This body carries the screw drive inside a prosthetic thumb. Datum: the screw axis, at the motor's front face; x runs toward the rod, z up.

- Motor: Ø10, axis at z = −10. Its M6 × 0.5 nose, 4 mm long, points to −x.
- Thrust bearing Ø8 × 3.5, seated at x = −1.3, open to −x.
- Screw bush: Ø4.5 press seat, flange Ø5.6 seated at x = 0.5.
- Rod: Ø5.94, sliding 10.6 mm. A 1.2 mm forked key, 5.2 mm between its prongs, holds it from turning at x = 17.5.
- Thumb shells: clamping faces at y = ±7.4, M2 screws at x = 7.5, z = −4. Their ribs stand at x = −4.6 and 9.9.
- Two links, 1 mm thick, slide past with their inner faces at y = ±5.7, between z = −11 and −6.4. Keep them off the motor's gear, radius 5.5, behind you.

The rod pulls with up to 450 N. The shells leave 5.6 mm above the axis and 15.5 mm below. From x = −4.5 to −3 two more of their ribs, rounded about the screw and the motor, leave only 5.5 mm above and 14.8 mm below; they keep the body from tilting. 1,000 a year.

The body joins two parallel axes, a guide tube and a cross bar. Cast A356 gives that shape in one light piece, and the bores, seats, key slots and threads are machined. So are the bar's end and clamping faces and the motor plate's outline: a casting holds about ±0.1 mm, too coarse for their gaps of 0.05 to 0.1 mm.

The motor plate is 4.5 mm thick, enough for the whole 4 mm nose. The bearing's pocket is Ø8.2. The pull lands on its floor: 450 N on about 34 mm² is 13 MPa.

The tube is Ø8.2 with a Ø6 bore and ends at x = 21, past the key. Two slots 1.3 mm wide let the key straddle the rod.

The cross bar runs from x = −4.5 to 9.8, so the shells' ribs trap it with 0.1 mm at each end and take the thrust. The M2 screws then mainly clamp. The pull runs 3.9 mm above the bar's middle and would tilt the body about them; the rib above the motor plate, 0.1 mm away, stops that. A hollow under the bar clears the motor by 0.3 mm. The bar's underside, at z = −6, stays 0.4 mm above the links.

The plate's flanks stand at y = ±5.65. They guide the links 0.15 mm outside the gear's teeth.

The part in FreeCAD (millimetres):

```python
"""Thumb housing."""

import math
import FreeCAD as App
import Part
from FreeCAD import Vector

MODULE = 0.5
TEETH = 20
CENTRES = MODULE * TEETH
THUMB_MOTOR_D = 10
NOSE_D = 6
HOUSING_T = 4.5
THRUST_SEAT = -1.3
THRUST_D = 8
TUBE_R = 4.1
ROD_D = 6
MOTOR_PLATE = (0, 5.4), (-CENTRES, 4.6)  # centre height and radius round the screw, round the motor
BUSH_SEAT = 0.5
SCREW_BUSH_D = 4.5
THUMB_TUBE = 21
THUMB_KEY = 17.4
KEY_T = 1.2
ROD_FLAT = 2.5
SLEEVE_SCREW = Vector(41, 0, 1)
THUMB_DRIVE_AT = Vector(48.5, 0, 5)
TIP_LINK_Y = 5.7
BAR_Y = 7.4
BAR_END = 9.8
LINK_GUIDE_Y = TIP_LINK_Y - 0.05  # the motor plate's flanks keep the tip links off the pinion

COARSE = {1.6: 0.35, 2: 0.4, 2.5: 0.45, 3: 0.5, 4: 0.7, 6: 1}
X = Vector(1, 0, 0)
Y = Vector(0, 1, 0)


def belt(circles, x):
    """The outline that a belt takes round two circles (centre height, radius), one above the other."""
    (za, ra), (zb, rb) = circles
    drop = (ra - rb) / (za - zb)
    side = math.sqrt(1 - drop ** 2)
    a_left, a_right = (Vector(x, s * ra * side, za - ra * drop) for s in (-1, 1))
    b_left, b_right = (Vector(x, s * rb * side, zb - rb * drop) for s in (-1, 1))
    edges = [
        Part.Arc(a_right, Vector(x, 0, za + ra), a_left).toShape(),
        Part.LineSegment(a_left, b_left).toShape(),
        Part.Arc(b_left, Vector(x, 0, zb - rb), b_right).toShape(),
        Part.LineSegment(b_right, a_right).toShape(),
    ]
    return Part.Face(Part.Wire(edges))


def tapped(at, along, d, thread):
    """The room that a drill and a tap leave."""
    step = COARSE[d]
    r = (d - step) / 2
    depth = thread + 3 * step + 0.3 * d
    full = depth - 0.6 * r
    tap = Part.makeCylinder(d / 2, thread + 0.01, at - along * 0.01, along)
    drill = Part.makeCylinder(r, full - thread, at + along * thread, along)
    point = Part.makeCone(r, 0, depth - full, at + along * full, along)
    return tap.multiFuse([drill, point])


def housing_casting():
    """Guide tube and motor plate, with a cross bar that the thumb's shells grip, and flanks that guide the tip links."""
    z = (SLEEVE_SCREW - THUMB_DRIVE_AT).z
    tube = Part.makeCylinder(TUBE_R, THUMB_TUBE, Vector(0, 0, 0), X)
    bar = Part.makeBox(HOUSING_T + BAR_END, 2 * BAR_Y, 4.2, Vector(-HOUSING_T, -BAR_Y, z - 2))
    flanks = Part.makeBox(HOUSING_T, 2 * LINK_GUIDE_Y, z + CENTRES + 1, Vector(-HOUSING_T, -LINK_GUIDE_Y, -CENTRES - 1))
    motor = Part.makeCylinder(THUMB_MOTOR_D / 2 + 0.3, BAR_END, Vector(BAR_END, 0, -CENTRES), X * -1)
    plate = belt(MOTOR_PLATE, -HOUSING_T).extrude(X * HOUSING_T)
    return tube.multiFuse([bar, flanks]).cut(motor).fuse(plate).removeSplitter()


KEY_SLOT = KEY_T + 0.1
BAR_HOLES = [
    tapped(Vector((THUMB_DRIVE_AT - SLEEVE_SCREW).x, s * BAR_Y, (SLEEVE_SCREW - THUMB_DRIVE_AT).z), Y * -s, 2, 3.6)
    for s in (1, -1)
]

part = housing_casting()
for d, x in ((ROD_D, BUSH_SEAT + 0.5), (ROD_D - 0.2, BUSH_SEAT), (SCREW_BUSH_D, -HOUSING_T)):
    part = part.cut(Part.makeCylinder(d / 2, THUMB_TUBE + 1 - x, Vector(x, 0, 0), X))
part = part.cut(Part.makeCylinder(THRUST_D / 2 + 0.1, HOUSING_T, Vector(THRUST_SEAT - HOUSING_T, 0, 0), X))
part = part.cut(Part.makeCylinder(NOSE_D / 2, HOUSING_T, Vector(-HOUSING_T, 0, -CENTRES), X))
for y in (ROD_FLAT, -ROD_FLAT - 3):
    part = part.cut(Part.makeBox(KEY_SLOT, 3, 10, Vector(THUMB_KEY, y, -5)))
for room in BAR_HOLES:
    part = part.cut(room)

result = part.removeSplitter()
Part.show(result)
```
